Right rear arm of a folding drone, 100,000 a year. Datum in mm: pivot axis, x outward along the arm, z up from the motor pod's underside with its cover on.

It turns on a post 5.3 to 5.4 across, from z 4.15 to 10.4, under ribs at z 10.88, in a round recess of radius 6.9. It folds 120° forward. When open, a wall 5.3 off the arm's line, reaching x 7, stops its aft side.

The motor sits at x 75.5, z 6.2: base 16 x 1.8, three M1.6 screws on a 10 mm circle, bell 18 across from 2.1 up. Its three 1 mm leads, with a 4.0 x 5.2 plug, run inside and leave at the root.

A cover 1.3 thick, which carries the landing foot, closes the underside, with 1.4 mm screws at x 27, x 58 and (78.6, ±5.4). It meets the arm at z 1.3 from x 20.5 outward and at z 5.5 from x 16 inward, to pass over the shell's floor at z 4.15. Its click tongue, 5.4 wide to x 22, needs room to z 7.0.

Loads: 1 N thrust up; 6 N up at x 78 on landing.

The landing load is the big one: 6 N at 78 mm bends the root with 0.47 N m. The leads must run inside as well, so I mould a channel in ABS, open below and closed by the cover.

The beam is about 10 mm wide with its ridge at z 12.3, and has 1.2 mm walls. Towards the pivot it must get shallower to pass over the shell's floor. There the walls are thickened, leaving a passage 6 mm wide for the tongue and the leads.

The eye has a 5.45 mm bore and a 7.9 mm outside. A lane about 1.4 mm wide takes the leads round its aft side to a flared exit, so they meet no sharp edge as the arm folds.

The pod has a recess 1.8 mm deep that centres the motor, on a 1.3 mm plate with screw holes from below. A slot of 4.4 x 6.6 mm passes the plug end first. Two clips hold the leads against the wall while the cover goes on.

The part in FreeCAD (millimetres):

```python
"""Rear arm right."""

import math

import FreeCAD as App
import Part
from FreeCAD import Vector

WALL = 1.2
THIN_WALL = 1.0
DRAFT, SHUT_OFF = math.tan(math.radians(1)), math.tan(math.radians(3))  # of walls, and of edges at which the mould's halves meet
PILOT_D = 1.1
BOSS_D = 3.4
PILOT_DEPTH, SCREW_SEAT = 4.5, 1.2
M16_CLEAR_D = 1.8
ARM_LENGTH = 75.5
ROOT_R, ROOT_Z, ROOT_TOP, COVER_T = 6.3, 4.2, 10.8, 1.3
ROOT_AT = (-0.3, 0)  # root and eye lie behind the pivot, which leaves the detent its room
EYE_BORE = 5.45
EYE_D = 7.9
BEAM_HALF, BEAM_TAPER, RIDGE_Y, BEAM_EDGE = 5.3, 0.01, 1.2, 0.5
BEAM_ROWS = [(0, 10.8, 10.8, 10.8), (15.5, 10.8, 10.8, 10.8), (18.5, 11, 12.3, 11.9), (63, 11, 12.3, 11.9), (67.5, 7.4, 7.6, 7.4)]  # x, front edge, ridge, rear edge
REAR_JOG = (16, 20.5)
POD_R, POD_H, MOTOR_SEAT_Z, POD_PLATE = 9.7, 8, 6.2, 1.3
COVER_SCREWS = (27, 58)
COVER_SEAT_Z = 1.4
CLICK_ROOT = 22
CHANNEL_HALF, CHANNEL_TOP = 3, 9  # way for tongue and leads through the thick neck and round the eye
EYE_WEB, EYE_WEB_Z = [(1, -3.5), (12, -3.5), (9, -0.8), (4.6, 0.9), (1, 0.9)], 7.4  # ties the eye to the neck beside the leads
LEAD_CLIPS, LEAD_CLIP_Z, LEAD_CLIP_GAP = (36, 49), 5, 1.2
PLUG_SLOT = (6.2, 4.4, 6.6)  # lets the motor's plug through the pod: radius of its middle, length, width
POD_SCREWS = [(3.1, 5.4), (3.1, -5.4)]
BELL_D = 18
BASE_D = 16
MOTOR_PCD = 10
MOTOR_HOLES = (0, 120, 240)


def polar(r, angle, at=(0, 0)):
    return at[0] + r * math.cos(math.radians(angle)), at[1] + r * math.sin(math.radians(angle))


def rect(x0, x1, y0, y1):
    return [(x0, y0), (x1, y0), (x1, y1), (x0, y1)]


def centred(x, y, w, h):
    return rect(x - w / 2, x + w / 2, y - h / 2, y + h / 2)


def inset(points, d):
    """An anticlockwise outline moved inward by d."""
    moved = []
    for a, b, c in zip([points[-1], *points], points, [*points[1:], points[0]]):
        u = Vector(b[0] - a[0], b[1] - a[1], 0).normalize()
        v = Vector(c[0] - b[0], c[1] - b[1], 0).normalize()
        k = d / (1 + u.dot(v))
        moved.append((b[0] - k * (u.y + v.y), b[1] + k * (u.x + v.x)))
    return moved


def ring(points, z, r=0):
    """A closed outline at height z; r rounds its corners, which are then square."""
    corners = [Vector(x, y, z) for x, y in points]
    if not r:
        return Part.makePolygon([*corners, corners[0]])
    edges = []
    for a, b, c in zip([corners[-1], *corners], corners, [*corners[1:], corners[0]]):
        u, v = (b - a).normalize(), (c - b).normalize()
        middle = b + (v - u) * (r * (1 - math.sqrt(0.5)))
        edges.append(Part.Arc(b - u * r, middle, b + v * r).toShape())
        edges.append(Part.LineSegment(b + v * r, c - v * r).toShape())
    return Part.Wire(edges)


def tower(points, *levels, r=0):
    """An outline carried through levels (z, inset); r rounds its corners."""
    return Part.makeLoft([ring(inset(points, d), z, r and max(r - d, 0.3)) for z, d in levels], True, True)


def rib(points, root, tip, r=0):
    """A drafted rib or pocket with this outline at its tip."""
    return tower(points, (root, -abs(tip - root) * DRAFT / 1.5), (tip, 0), r=r)


def opening(points, root, tip):
    """A notch with this outline at its tip. Its sides lean, so that the mould's halves can shut on them."""
    return tower(points, (root, -abs(tip - root) * SHUT_OFF), (tip, 0))


def cone(at, z0, z1, d0, d1, seam=0):
    """seam is the angle at which the surface closes, best where other material or a gap takes it away."""
    if z1 < z0:
        z0, z1, d0, d1 = z1, z0, d1, d0
    base = Vector(at[0], at[1], z0)
    solid = Part.makeCone(d0 / 2, d1 / 2, z1 - z0, base)
    if seam:
        solid.rotate(base, Vector(0, 0, 1), seam)
    return solid


def pin(at, z0, z1, d):
    return Part.makeCylinder(d / 2, abs(z1 - z0), Vector(at[0], at[1], min(z0, z1)))


def peg(at, root, tip, d, seam=0):
    """A drafted boss or bore, d across at its tip."""
    return cone(at, root, tip, d + 1.5 * abs(tip - root) * DRAFT, d, seam)


def pilot(at, mouth, way, depth=PILOT_DEPTH):
    """A tapping screw's pilot hole with its lead-in."""
    return [pin(at, mouth, mouth + way * depth, PILOT_D), cone(at, mouth, mouth + way * 0.3, PILOT_D + 0.4, PILOT_D)]


def along(profile, y0=-90, y1=90):
    """A profile of (x, z) points drawn out along y."""
    points = [Vector(x, y0, z) for x, z in profile]
    return Part.Face(Part.makePolygon([*points, points[0]])).extrude(Vector(0, y1 - y0, 0))


def beam_half(x):
    return BEAM_HALF - BEAM_TAPER * x


POD = (ARM_LENGTH, 0)


def beam(d=0):
    def section(x, front, ridge, rear):
        w = lambda z: beam_half(x) - d - (z - COVER_T) * DRAFT
        e = BEAM_EDGE
        front, ridge, rear = front - d, ridge - d, rear - d
        points = [(-w(-1), -1), (w(-1), -1), (w(rear - e), rear - e), (w(rear) - e, rear), (RIDGE_Y, ridge), (e - w(front), front), (-w(front - e), front - e)]
        corners = [Vector(x, y, z) for y, z in points]
        return Part.makePolygon([*corners, corners[0]])
    rows = BEAM_ROWS[:-2] + [(x - 0.5 * d, *rest) for x, *rest in BEAM_ROWS[-2:-1]] + [(x - 1.2 * d, *rest) for x, *rest in BEAM_ROWS[-1:]]
    return Part.makeLoft([section(*row) for row in rows], True, True)


def root_room(d):
    """Room round the eye. The neck stays thick on one side; on the other the leads pass the eye."""
    room = cone(ROOT_AT, -1, ROOT_TOP - d, 2 * (ROOT_R - d + 0.1), 2 * (ROOT_R - d - 0.1), -45)
    neck = Part.makeBox(7, 7, 20, Vector(0, -7, -3))
    roof = Part.makeBox(20, 20, 5, Vector(-10, -10, CHANNEL_TOP))
    return room.cut(neck).cut(roof)


def arm_room(d):
    """Room in root, neck, beam and pod, d inside their skin."""
    pod_top = MOTOR_SEAT_Z - POD_PLATE * d / THIN_WALL
    behind_neck = Part.makeBox(60, 20, 20, Vector(CLICK_ROOT, -10, -3))
    return [
        beam(d * WALL / THIN_WALL).common(behind_neck),
        root_room(d),
        rib(rect(EYE_D / 2 - 1.6, CLICK_ROOT + 1, -CHANNEL_HALF, CHANNEL_HALF), -1, CHANNEL_TOP),
        cone(POD, -1, pod_top, 2 * (POD_R - d + 0.04), 2 * (POD_R - d - 0.08), 180),
        rib(rect(ARM_LENGTH - 12, ARM_LENGTH - 6, d - 4.3, 4.3 - d), -1, pod_top),
    ]


def under_arm(jog):
    """All that lies under the face on which the cover meets the arm."""
    return along([(-40, -60), (130, -60), (130, COVER_T), (jog[1], COVER_T), (jog[0], ROOT_Z + COVER_T), (-40, ROOT_Z + COVER_T)])


def lead_exit():
    """It flares outward, so that the leads meet no sharp edge as the arm folds."""
    half = [(0.8 - EYE_D / 2, 3), (1.3 - ROOT_R, 3), (-ROOT_R - 2, 6.3)]
    notch = opening([*half, *[(x, -y) for x, y in reversed(half)]], 0, CHANNEL_TOP)
    return notch.translated(Vector(ROOT_AT[0], ROOT_AT[1], 0))


def plug_slot():
    return rib(centred(ARM_LENGTH - PLUG_SLOT[0], 0, *PLUG_SLOT[1:]), POD_H + 0.5, MOTOR_SEAT_Z - POD_PLATE - 0.2, 0.5)


def arm():
    shell = beam().multiFuse([
        cone(ROOT_AT, 0, ROOT_TOP - BEAM_EDGE, 2 * ROOT_R + 0.18, 2 * ROOT_R - 0.18),
        cone(ROOT_AT, ROOT_TOP - BEAM_EDGE, ROOT_TOP, 2 * ROOT_R - 0.18, 2 * ROOT_R - 1.1),
        cone(POD, 0, POD_H, 2 * POD_R + 0.04, 2 * POD_R - 0.24, 180),
    ])
    shell = shell.cut(cone(POD, POD_H, POD_H + 6, BELL_D + 1, BELL_D + 1.3))  # room for the bell
    for room in [*arm_room(THIN_WALL), lead_exit()]:
        shell = shell.cut(room)

    inner = [peg(ROOT_AT, ROOT_TOP - 0.5, ROOT_Z, EYE_D - 0.1, -70)]  # pivot eye under a thick roof
    inner.append(rib(EYE_WEB, ROOT_TOP - 0.5, EYE_WEB_Z))
    for x in LEAD_CLIPS:  # they keep the leads against the wall while the cover goes on
        y = beam_half(x) - WALL - 0.1 - LEAD_CLIP_GAP
        inner.append(rib(rect(x - 0.55, x + 0.55, y - 2, y), ROOT_TOP + 0.6, LEAD_CLIP_Z))
    for x in COVER_SCREWS:
        inner.append(peg((x, 0), ROOT_TOP + 0.6, COVER_SEAT_Z + SCREW_SEAT, BOSS_D - 0.3))
    for part in inner:
        shell = shell.fuse(part)
    shell = shell.cut(under_arm(REAR_JOG))

    # two screws tie the foot to the pod
    foot = COVER_SEAT_Z + SCREW_SEAT
    for x, y in POD_SCREWS:
        at, outward = (ARM_LENGTH + x, y), math.degrees(math.atan2(y, x))
        shell = shell.fuse(peg(at, MOTOR_SEAT_Z - 0.5, foot, BOSS_D - 0.3, outward))
        shell = shell.fuse(peg((ARM_LENGTH + 1.2 * x, 1.2 * y), MOTOR_SEAT_Z - 0.5, foot, BOSS_D - 0.3, outward))
        for tool in pilot(at, foot, 1, MOTOR_SEAT_Z - foot):
            shell = shell.cut(tool)

    rim = ROOT_Z + COVER_T
    holes = [cone((0, 0), rim, ROOT_TOP, EYE_BORE + 0.1, EYE_BORE), cone((0, 0), rim, rim + 0.3, EYE_BORE + 0.6, EYE_BORE)]
    for x in COVER_SCREWS:
        holes += pilot((x, 0), COVER_SEAT_Z + SCREW_SEAT, 1)
    # motor seat
    holes += [peg(POD, POD_H, MOTOR_SEAT_Z, BASE_D + 0.15, 180), pin(POD, 3, POD_H, 5)]
    holes += [pin(polar(MOTOR_PCD / 2, a, POD), 3, POD_H, M16_CLEAR_D) for a in MOTOR_HOLES]
    holes.append(plug_slot())
    for hole in holes:
        shell = shell.cut(hole)
    return shell.removeSplitter()


shape = arm()

result = shape.mirror(Vector(0, 0, 0), Vector(0, 1, 0))
Part.show(result)
```
